A hand-cranked grinding head turns and slides its chuck on this part. Distances run rearward from the back face of the chuck flange, which has a 40 mm bore 16.5 mm long. A 45 mm housing bore supports the part from 23 to 118.5 mm; play must stay under 0.05 mm. An index drum with a 40 mm bore sits from 149 to 162.5 mm, and a handwheel with a 34 mm bore from there to 180 mm, both held by set screws. The part slides 5.5 mm forward and up to 8.5 mm back. In the position that these distances describe, a radial dog pin 3.5 mm in diameter, 102.5 mm along, must be able to hold it against 180 N rearward while it turns. Drills of 30 mm must pass inside as far as the drum, and 24 mm shanks right through. It runs at 30 rpm in oil with dust about; 500 are made yearly.

Sliding and turning in a plain bore calls for one long ground journal. It is turned from C45 tube, and the journal is hardened and ground to 44.97 mm, which leaves 0.03 mm of play.

The seats step down rearward, 39.97 then 33.97 mm, so drum and handwheel slide on from behind and the drum stops on a shoulder. The nose is 40.04 mm for a press fit. The shoulder behind the flange takes the wheel's push, so the press fit doesn't.

The bore is 33 mm, narrowing to 26 mm over the last 22 mm. That keeps a 4 mm wall under the handwheel's screws.

A groove 41 mm in diameter receives the dog, whose front side meets the groove's front flank. It is 9.2 mm wide: 3.5 for the dog, 5.5 for the forward slide and 0.2 clear. The wall left under it is 4 mm.

The model, in OpenSCAD:

```openscad
// Spindle. Its origin is the shoulder that the flange is pressed against.

$fn = 96;

FINE = 0.03;
TIGHT = 0.04;
BORE_D = 45;
LOCK_X = 45;
LOCK_DOG = [3.5, 3];
FLANGE_X = -71;
FLANGE_T = 8.5;
STEP_H = 5;
NOSE_X = FLANGE_X + FLANGE_T + STEP_H;
NOSE_D = 40;
NOSE_L = 16;
TAIL_D = 40;
THROUGH_D = 33;  // the bore takes a 32 mm drill with its Morse 4 shank
HUB_BORE = 34;
END_BORE = 26;  // the thinner end passes a Morse 3 shank
END_BORE_L = 22;
JOURNAL_D = BORE_D - FINE;
TAIL_SEAT = TAIL_D - FINE;
HUB_SEAT = HUB_BORE - FINE;
LOCK_GROOVE_D = 41;
LOCK_GROOVE_X = LOCK_X - LOCK_DOG[0] / 2;
LOCK_GROOVE_W = 9.2;
DRUM_X = 73;
DRUM_L = 32;
DRUM_RECESS = 18.5;
WHEEL_X = DRUM_X + DRUM_L;
HUB_L = 17.5;
CHAMFER = 0.8;

step = DRUM_X + DRUM_RECESS - NOSE_X;
hub = WHEEL_X - 0.5 - NOSE_X;
end = WHEEL_X + HUB_L - NOSE_X;
groove = LOCK_GROOVE_X - NOSE_X;

// Revolves an outline of [diameter, z] corners about z.
module spun(corners) {
    rotate_extrude()
        polygon([for (c = corners) [c[0] / 2, c[1]]]);
}

spun([
    // nose
    [THROUGH_D, -NOSE_L],
    [NOSE_D + TIGHT - 2 * CHAMFER, -NOSE_L],
    [NOSE_D + TIGHT, -NOSE_L + CHAMFER],
    [NOSE_D + TIGHT, 0],
    // journal, with the lock's groove
    [JOURNAL_D, 0],
    [JOURNAL_D, groove],
    [LOCK_GROOVE_D, groove],
    [LOCK_GROOVE_D, groove + LOCK_GROOVE_W],
    [JOURNAL_D, groove + LOCK_GROOVE_W],
    [JOURNAL_D, step - CHAMFER],
    [JOURNAL_D - 2 * CHAMFER, step],
    // tail seat
    [TAIL_SEAT, step],
    [TAIL_SEAT, hub - CHAMFER],
    [TAIL_SEAT - 2 * CHAMFER, hub],
    // hub seat
    [HUB_SEAT, hub],
    [HUB_SEAT, end - CHAMFER],
    [HUB_SEAT - 2 * CHAMFER, end],
    // bore
    [END_BORE, end],
    [END_BORE, end - END_BORE_L],
    [THROUGH_D, end - END_BORE_L],
]);
```
